This plate closes a robot's pedestal and carries the robot's cast foot. All positions are from the centre of the joint face.

- The foot bears on a ring from 457 to 850 mm across, and is open inside.
- The foot has eight holes for M24 bolts on a 740 mm circle, at 8° to each side of 40°, 120°, 240° and 320°. The bolts clamp 60 mm above the face.
- Two 20 mm pins at 90° and 270° on the same circle locate the foot.
- Below, a steel tube of 610 mm outside and 10 mm wall is welded on.
- Cables need an opening of at least 380 mm.
- A hard stop tips the robot with 30 kNm.
- The finished joint face must be flat, although welding distorts the plate.

Yearly need: 50.

The bolts stand 65 mm outside the tube, so the plate works as a short cantilever. The most loaded bolt pulls with 4 × 30 / (8 × 0.74) = 20 kN. Over the 103 mm between two bolts, a 32 mm plate sees 20,000 × 65 / (103 × 32² / 6) = 74 MPa, which suits S235. The same thickness takes the M24 threads, of which 30 mm are used.

The ring is flame-cut, 860 mm outside with a 390 mm opening, and 3 mm thicker than needed. After welding, the face is milled flat, and only then are the threads and the two pin holes made, so they aren't pulled out of place.

Six 8 mm holes near the opening hold the plate down for milling. The strip round them keeps its 3 mm and stands up to 442 mm across, inside the foot's 457 mm.

The part in FreeCAD (millimetres):

```python
"""Pedestal top."""

import math
import FreeCAD as App
import Part
from FreeCAD import Vector

STOCK = 3  # machining stock on the joint face
TOOLING_HOLE = 8  # screws through these hold the plate down while it is milled


def polar(radius, angle):
    return (radius * math.cos(math.radians(angle)), radius * math.sin(math.radians(angle)))


def ring(pcd, count, first=0):
    return [polar(pcd / 2, first + 360 * k / count) for k in range(count)]


TOP_PLATE = (860, 32)
TOP_OPENING = 390
FOOT_BOLTS, FOOT_BOLT = [polar(370, a + b) for a in (40, 120, 240, 320) for b in (-8, 8)], 24
FOOT_PINS, FOOT_PIN = [(0, -370), (0, 370)], 20


def annulus(d, inner, z0, z1):
    outside = Part.makeCylinder(d / 2, z1 - z0, Vector(0, 0, z0))
    return outside.cut(Part.makeCylinder(inner / 2, z1 - z0 + 2, Vector(0, 0, z0 - 1)))


def holes(points, d):
    """Holes through the whole plate."""
    return [Part.makeCylinder(d / 2, TOP_PLATE[1] + STOCK + 2, Vector(x, y, -TOP_PLATE[1] - 1)) for x, y in points]


plate = annulus(TOP_PLATE[0], TOP_OPENING, -TOP_PLATE[1], STOCK)
land = annulus(TOP_PLATE[0] + 6, TOP_OPENING + 52, 0, STOCK + 0.5)
plate = plate.cut(land)

tools = holes(ring(TOP_OPENING + 26, 6), TOOLING_HOLE) + holes(FOOT_BOLTS, FOOT_BOLT) + holes(FOOT_PINS, FOOT_PIN)
result = plate.cut(Part.makeCompound(tools)).removeSplitter()
Part.show(result)
```
